A strip heater on the side wall of a square steel chamber heats only a narrow band. This part lies under the heater's upper half and takes its heat round the corner to the roof; turned over, the same part serves the floor.

Datum: the chamber's axis, x toward the heater, z toward the roof, y along the chamber from the heater's middle.

- Chamber: outer faces at 157.2, corner radius 10.8, up to 300 °C
- Heater: 38 wide, z -133 to 133, up to 150 W into this part
- Wall studs M5 at y ±26, z 75; M4 at y 44, z 25
- Roof and floor studs M5 at x 50, y -10 and 42
- Leg on the floor: 16 mm round at x 108, y -52 or -49, with a weld that stays within 6 mm of it
- M5 studs have heads 12 across, the M4 stud 5.5
- Hoops round the chamber: faces at y -90 and 72
- A matching part begins below z 0
- It goes on sideways, over studs and legs already welded. Bars on the M5 studs press it down.

1,600 a year.

Carrying heat sideways is the whole job, so I choose nearly pure aluminium, 1050, 3.04 mm thick. It conducts about nine times as much along its plane as the chamber's 4.76 mm stainless wall. Laser and brake make it, with an inside bend of 10.8 mm that follows the chamber's corner.

The angle is 132 mm wide, which leaves 6 mm beside the nearer hoop for its weld. It starts 1.5 mm above the axis, so two such parts have 3 mm between them to grow into.

The wall side moves straight onto its studs, so round holes serve there: 16 mm over the M5 studs' heads and 6.5 mm for the M4. The wing slides along the roof or floor, so its two 16 mm slots are open at the end. A notch 32 mm deep, reaching to x 122, passes the leg and its weld. The wing ends at x 22.

CAD program (build123d, mm):

```python
"""Heat spreader. Angle of pure aluminium under half a heater: it leads the heat round the corner to the middle of roof or floor. Origin: the chamber's axis."""

from build123d import *

BEAD = 6  # room beside a fillet weld
BORE, WALL, WALL_R = 304.8, 4.76, 6
HALF = BORE / 2 + WALL
LEG_D = 16
LEG_X = 108
SPREADER_W, SPREADER_T, SPREADER_GAP, SPREADER_HOLE = 132, 3.04, 3, 16
WING_X, WING_NOTCH, WING_BRACE_X = 22, 32, 50  # the spreaders' wings on roof and floor, cut back for the legs
BRACE_SPAN = 52
BRACE_UP = (-75, 75)
HEATED = HALF + SPREADER_T  # from the axis to the faces that the heaters lie on
POCKET_OFFSET = 33
BULB_CLIP_UP = 25
BULB_STUD_HOLE = 6.5
CLIP_OFFSET = 11
SIDES = (-1, 1)


def folded(points, thick, radius):
    """Section of bent stock: one face runs through the points, and the metal lies to its left."""
    path = [Vector(*p) for p in points]
    left = [(b - a).normalized().rotate(Axis.Z, 90) for a, b in zip(path, path[1:])]
    mitres = [left[0], *((a + b) / (1 + a.dot(b)) for a, b in zip(left, left[1:])), left[-1]]
    back = [p + m * thick for p, m in zip(path, mitres)]
    section = Face(Wire.make_polygon(path + back[::-1]))
    for p, q, a, b in zip(path[1:], back[1:], left, left[1:]):
        outer, inner = (p, q) if a.cross(b).Z > 0 else (q, p)
        for corner, r in ((outer, radius + thick), (inner, radius)):
            section = section.fillet_2d(r, [section.vertices().sort_by_distance(corner)[0]])
    return section


section = folded([(HEATED, SPREADER_GAP / 2), (HEATED, HEATED), (WING_X, HEATED)], SPREADER_T, WALL_R + WALL)
with BuildPart() as spreader:
    extrude(Plane.XZ * section, SPREADER_W / 2, both=True)
    with BuildSketch(Plane.YZ.offset(HALF)):
        with Locations(*[(s * BRACE_SPAN / 2, BRACE_UP[1]) for s in SIDES]):
            Circle(SPREADER_HOLE / 2)
        with Locations((POCKET_OFFSET + CLIP_OFFSET, BULB_CLIP_UP)):
            Circle(BULB_STUD_HOLE / 2)
    with BuildSketch(Plane.XY.offset(HALF)):  # the wing slides in past the leg and its brace's studs
        with Locations((0, -SPREADER_W / 2)):
            RectangleRounded(2 * (LEG_X + BEAD) + LEG_D, 2 * WING_NOTCH, BEAD)
        with Locations(*[(0, (WING_NOTCH + s * BRACE_SPAN) / 2) for s in SIDES]):
            SlotCenterToCenter(2 * WING_BRACE_X, SPREADER_HOLE)
    extrude(amount=SPREADER_T, mode=Mode.SUBTRACT)

result = spreader.part
```
